This part wets a tilted glass panel just ahead of a wiping roller. A moving carriage carries one on each side, so 80 are needed a year.

Datum: y up the panel's 40-degree slope from mid-panel. The part's axis runs along y, 38 mm above the glass.

- The roller wipes from y = -163 to 163, and all of that must get wet.
- Held in two clips for a 12 mm round, each 10 wide, at y = -71 and 79.
- On the carriage's left side a wheel's tyre stands in line with the part, from y = -132 down. The plug's collar adds 3 mm to the part's lower end.
- A plug closes the lower end and a hose fitting feeds the upper end. Both have spigots 7.7 across and 7 long, and are glued in. The seat for the fitting is at y = 146.
- Flow 1.25 l/min; pressure 0.2 bar in use, 1 bar if blocked.
- Sun, dust and hard water; users should be able to see dirt inside.

The clips and spigots call for a 12 mm tube with an 8 mm bore, and clear acrylic shows dirt. It is sawn to 272 mm, from y = -126 to 146, and drilled in a jig. It can't reach further down: the plug's collar ends at y = -129, 3 mm from the wheel.

Seven 1 mm jets, 38 mm apart, start at y = -96, since water runs down to the lower end by itself; whether it does so in time is to be tested. None lies under a clip. The last is at y = 132, short of the roller's end, so it leans 40 degrees uphill: 38 x tan 40 = 32 mm further, landing at y = 164. That leaves 70 mm down to the next jet's line at y = 94, which also relies on water running down, so the test must cover this strip too.

The jets' total area is 5.5 mm² against 50 mm² in the bore, so the tube itself hardly affects the sharing. The slope adds 228 x sin 40 = 147 mm of water at the lowest jet, 1.4 kPa on 20 kPa, or under 4% more flow. At 1 bar the wall's hoop stress is about 0.1 x 4 / 2 = 0.2 MPa.

The model, in build123d:

```python
"""Spray tube. Its axis is the y axis, so z = 0 lies 38 above the glass; z points away from the glass."""

from build123d import *

TUBE_D = 12
TUBE_BORE = 8
TUBE_Y = (-126, 146)
JET_D, JET_Y, JET_PITCH, JETS = 1, -96, 38, 7
TOP_JET_LEAN = 40  # uphill, so that it wets the glass up to the roller's end
LOW = (Align.CENTER, Align.CENTER, Align.MIN)


def jets():
    """Each jet's place on the tube's axis; its z points the way that the water goes."""
    return [Pos(0, JET_Y + k * JET_PITCH) * Rot(180 + TOP_JET_LEAN * (k == JETS - 1), 0, 0) for k in range(JETS)]


with BuildPart() as tube:
    with BuildSketch(Plane.XZ.offset(-TUBE_Y[1])):
        Circle(TUBE_D / 2)
        Circle(TUBE_BORE / 2, mode=Mode.SUBTRACT)
    extrude(amount=TUBE_Y[1] - TUBE_Y[0])
    with Locations(*jets()):
        Cylinder(JET_D / 2, TUBE_D, align=LOW, mode=Mode.SUBTRACT)

result = tube.part
```
